The lifting carriage of a small robot runs on a vertical rail, and this part holds the rail. Heights count from the arm plate on which it stands, depths from its front face.

It is screwed from behind to a bearing block 32 mm wide and 43 mm high, with M4 threads at heights 11, 24 and 37; a shim of 0.3 to 0.7 mm lies between. The rail is 9 mm wide and runs from 75 to 220 mm, with M3 screws every 20 mm from 87.5. A bearing head rests on the top end at 221 mm, held by two M4 screws 18 mm apart. The carriage, 40 mm wide, passes 9.5 mm in front of the face, and a motor stands 10.5 mm behind it. In work the carriage twists the rail forward or back with up to 2.4 N m. Production is 300 a year.

The carriage's moment bends the upright forward or back, and only 20 mm of depth is free, so shape must give the stiffness. I mill a channel from 6061 flat bar: an 8 mm back, 40 mm wide, with two 3.5 mm flanges that reach 8.5 mm forward. That makes it about three times as stiff as the back alone. If the rail took the whole 2.4 N m at the top of the stroke, the upright would bend by about 0.08 mm there.

The flanges stop 1 mm short of the carriage. They stand 33 mm apart, so they straddle the block with room to adjust.

A groove 0.5 mm deep and 9.05 mm wide keeps the rail straight while its seven screws are tightened. The three mounting holes are counterbored 4 mm from behind, so their heads stay flush in front of the motor. The end has two M4 threads, 12 mm deep, in the middle of the back.

The part in CadQuery (millimetres):

```python
"""Upright. It lies along x, rail side up: x is the height above the arm plate, and z = 0 is the front face."""

import cadquery as cq

PITCH = {2: 0.4, 2.5: 0.45, 3: 0.5, 4: 0.7, 5: 0.8, 6: 1}
TAP_DRILL = {2: 1.6, 2.5: 2.05, 3: 2.5, 4: 3.3, 5: 4.2, 6: 5}
CLEAR = {2: 2.4, 2.5: 2.9, 3: 3.4, 4: 4.5, 5: 5.5, 6: 6.6}
COUNTERBORE = {2.5: 5, 3: 6, 4: 8, 6: 11}
UPRIGHT_T = 8
UPRIGHT_W = 40
UPRIGHT_H = 221
RAIL_GROOVE = 0.5
UPRIGHT_SINK = 4
CHANNEL_W, CHANNEL_H, UPRIGHT_SCREWS = 33, 8.5, (11, 24, 37)  # a channel that straddles the block; screws by height above the plate
RAIL_W = 9
RAIL_L = 145
RAIL_FROM = 75
RAIL_PITCH = 20
RAIL_END = 12.5
RAIL_HOLES = [RAIL_FROM + RAIL_END + k * RAIL_PITCH for k in range(7)]
HEAD_PITCH = 9
HEAD_TAP = 12


def core_depth(size, depth):
    """How deep the tap drill goes under a blind thread."""
    return depth + 3 * PITCH[size]


def rail_groove():
    return (
        cq.Workplane("XY", origin=(RAIL_FROM + RAIL_L / 2, 0, 0))
        .rect(RAIL_L + 10, RAIL_W + 0.05)
        .extrude(-RAIL_GROOVE)
        .edges("|Z")
        .fillet(3.5)
    )


def line(heights):
    return [(h, 0) for h in heights]


front = cq.Workplane("XY")
back = cq.Workplane("XY", origin=(0, 0, -UPRIGHT_T))
end = cq.Workplane("YZ", origin=(UPRIGHT_H, 0, -UPRIGHT_T / 2))
head_screws = [(-HEAD_PITCH, 0), (HEAD_PITCH, 0)]

channel = front.box(UPRIGHT_H, CHANNEL_W, CHANNEL_H, centered=(False, True, False))
upright = (
    back.box(UPRIGHT_H, UPRIGHT_W, UPRIGHT_T + CHANNEL_H, centered=(False, True, False))
    .cut(channel)
    .cut(rail_groove())
    .cut(front.pushPoints(line(RAIL_HOLES)).circle(3 / 2).extrude(-UPRIGHT_T))
    .cut(front.pushPoints(line(UPRIGHT_SCREWS)).circle(CLEAR[4] / 2).extrude(-UPRIGHT_T))
    .cut(back.pushPoints(line(UPRIGHT_SCREWS)).circle(COUNTERBORE[4] / 2).extrude(UPRIGHT_SINK))
    .cut(end.pushPoints(head_screws).circle(4 / 2).extrude(-HEAD_TAP))
    .cut(end.pushPoints(head_screws).circle(TAP_DRILL[4] / 2).extrude(-core_depth(4, HEAD_TAP)))
)

result = upright
```
